In a robot's elbow, a bundle of motor cables rolls back and forth inside a hollow steel trunnion. Something has to line the steel so that the cables do not chafe. Lengths count from the trunnion's inner end.
- Trunnion: bore 188 mm, 71 mm long, with a 0.8 mm chamfer at the outer mouth and a square inner edge.
- Behind the inner end the casting is open to 192 mm.
- The bundle is 26 mm across and needs at least 176 mm clear inside.
- A motor 186 mm across its corners is sometimes drawn out through the bare trunnion. The lining must therefore come out by hand, from the outer side, and go back in undamaged.
- The cables' push and the arm's swing must not work it loose.
- 40 a year.

The bare bore leaves the motor 1 mm all round, so any lining has to be removable. I choose acetal, which is slippery and springy, turned from tube because 40 a year pays for no mould.

The wall is 3.9 mm, which leaves 180 mm inside. A collar of 198 mm stops the sleeve at the outer mouth. At the inner end a barb stands 0.7 mm beyond the bore and hooks behind the trunnion. Its back is square: a slit ring has too little spring to hold on a ramp. Barb and collar are 71.3 mm apart, which gives 0.3 mm of end play.

A 6 mm slit runs the full length. Pinched shut, it shortens the circumference by 6 mm and draws the radius in by 6 / 2π = 0.95 mm, more than the barb's height, so the sleeve comes free. The barb's front is tapered for pushing it in, and the inner edges at both ends are chamfered for the cables. The bundle can also roll over the slit's two long inner edges, since nothing keeps the sleeve from turning. Left sharp, they would chafe the cables, so they are rounded to 1 mm.

The part in FreeCAD (millimetres):

```python
"""Cable sleeve. Its axis is z; the trunnion's inner end lies at z = 170, and its outer mouth at 241."""

import math
import FreeCAD as App
import Part
from FreeCAD import Vector

BOSS_FACE = 180
BORE, BOSS = 94, 128  # bore and boss are radii
BEARING_WIDTH = 24
TRUNNION_START = BOSS_FACE - 10
TRUNNION_BEARING_AT = 215
SLEEVE_WALL, SLEEVE_BARB, SLEEVE_SLIT, SLEEVE_END_PLAY = 4, 0.7, 6, 0.3
SLIT_ROUND = 1  # on the slit's long inner edges, which the cables roll over
BEARING_FLOOR = TRUNNION_BEARING_AT + BEARING_WIDTH


def turn(profile):
    """Revolves (radius, height) about the z axis."""
    points = [Vector(r, 0, z) for r, z in profile]
    face = Part.Face(Part.makePolygon(points + points[:1]))
    return face.revolve(Vector(0, 0, 0), Vector(0, 0, 1), 360)


def broken(profile, corners, size):
    """The profile with those corners chamfered."""
    points = []
    for k, p in enumerate(profile):
        if k in corners:
            points += [tuple(a + (b - a) * size / math.dist(p, q) for a, b in zip(p, q)) for q in (profile[k - 1], profile[(k + 1) % len(profile)])]
        else:
            points.append(p)
    return points


def sleeve_waist():
    """From the barb's crest down its square back, which hooks behind the trunnion, and on to the collar."""
    r, back = BORE - 0.1, TRUNNION_START - SLEEVE_END_PLAY
    return [(BORE + SLEEVE_BARB, back), (r, back), (r, BEARING_FLOOR + 2)]


def sleeve_profile():
    r, end = BORE, BEARING_FLOOR + 2
    return broken([(r + 5, end + 4), (r - SLEEVE_WALL, end + 4), (r - SLEEVE_WALL, TRUNNION_START - 7), (r - 0.7, TRUNNION_START - 7), (r + SLEEVE_BARB, TRUNNION_START - 2.5), *sleeve_waist(),
                   (r + 5, end)], [0, 1, 2], 1.5)


def key_bar(width, reach, low, high):
    """A bar on the +x side of the axis; here it cuts the slit."""
    return Part.makeBox(reach, width, high - low, Vector(0, -width / 2, low))


sleeve = turn(sleeve_profile())
sleeve = sleeve.cut(key_bar(SLEEVE_SLIT, BOSS, TRUNNION_START - 10, BEARING_FLOOR + 10))
inner_edges = [e for e in sleeve.Edges
               if isinstance(e.Curve, Part.Line)
               and abs(math.hypot(e.CenterOfMass.x, e.CenterOfMass.y) - (BORE - SLEEVE_WALL)) < 0.01]
sleeve = sleeve.makeFillet(SLIT_ROUND, inner_edges)

result = sleeve
Part.show(result)
```
